The outlet through which a laboratory bath is emptied sits in the rear wall of its base, a steel sheet 1.52 mm thick with a 16.5 mm hole, and is held from inside by an M16 x 1.5 nut 8 mm high. Measured along its axis from the wall's outer face, a 9.53 mm stainless tube with an 8 mm bore arrives from inside and ends 16 mm behind that face, where it needs a liquid-tight joint 8 mm long. Outside, the user screws a G1/8 plug with an 8 mm thread against a copper ring of 10 x 14 x 1 mm, and the outlet must not turn with it; side panels leave 20 mm round the axis. It meets water, glycol and silicone oil at up to 200 °C, and 2,000 are needed a year.

This piece joins a tube, a sheet wall and a screw plug on one axis, which makes it a turned part. I make it from 22 mm hexagon bar in stainless steel 304, which can be welded to the tube and resists the liquids.

The hexagon stays as a 4 mm collar outside the wall. A spanner on it takes the plug's torque, and its flat face seats the 14 mm copper ring. The G1/8 thread is 10 mm deep; the plug enters 7 mm after the ring, so it seals before it bottoms.

Behind the collar a 13 mm neck, 3 mm long, relieves the M16 x 1.5 thread. It is longer than the wall is thick, so the nut can clamp the sheet, and 6.5 mm of the nut's height still lies on thread. The thinnest wall there is (13 - 9.73)/2 = 1.6 mm.

The inner end has a 9.7 mm socket, 8 mm deep, which locates the tube for welding. An 8 mm bore continues the tube's own.

The part in build123d (millimetres):

```python
"""Drain port."""

from build123d import *

SOCKET = 8
SOCKET_D = 9.7
PORT_SPIGOT = 13
PORT_BORE = 8
G_8 = 9.728
DRAIN_HEX, DRAIN_COLLAR, DRAIN_THREAD, DRAIN_THREAD_L, DRAIN_L, DRAIN_TAPPED = 22, 4, 16, 13, 24, 10
DRAIN_PILOT = 8.8
RELIEF = 3
THREAD_LEAD_IN = 1.2
CUT = Mode.SUBTRACT
ON = (Align.CENTER, Align.CENTER, Align.MIN)


def disc(d, low, high, mode=Mode.ADD):
    with Locations((0, 0, low)):
        Cylinder(d / 2, high - low, align=ON, mode=mode)


def hexagon(across, height):
    with BuildPart() as bar:
        with BuildSketch():
            RegularPolygon(across / 2, 6, major_radius=False)
        extrude(amount=height)
    return bar.part


with BuildPart() as port:
    add(hexagon(DRAIN_HEX, DRAIN_COLLAR))
    disc(PORT_SPIGOT, -DRAIN_L, 0)
    disc(DRAIN_THREAD, -DRAIN_THREAD_L, -RELIEF)
    chamfer(port.edges().filter_by_position(Axis.Z, -DRAIN_THREAD_L, -DRAIN_THREAD_L).sort_by(SortBy.RADIUS)[-1], THREAD_LEAD_IN)
    disc(PORT_BORE, -DRAIN_L, 0, CUT)
    disc(DRAIN_PILOT, DRAIN_COLLAR - DRAIN_TAPPED - RELIEF, 0, CUT)
    disc(SOCKET_D, -DRAIN_L, SOCKET - DRAIN_L, CUT)
    disc(G_8, DRAIN_COLLAR - DRAIN_TAPPED, DRAIN_COLLAR, CUT)

result = port.part
```
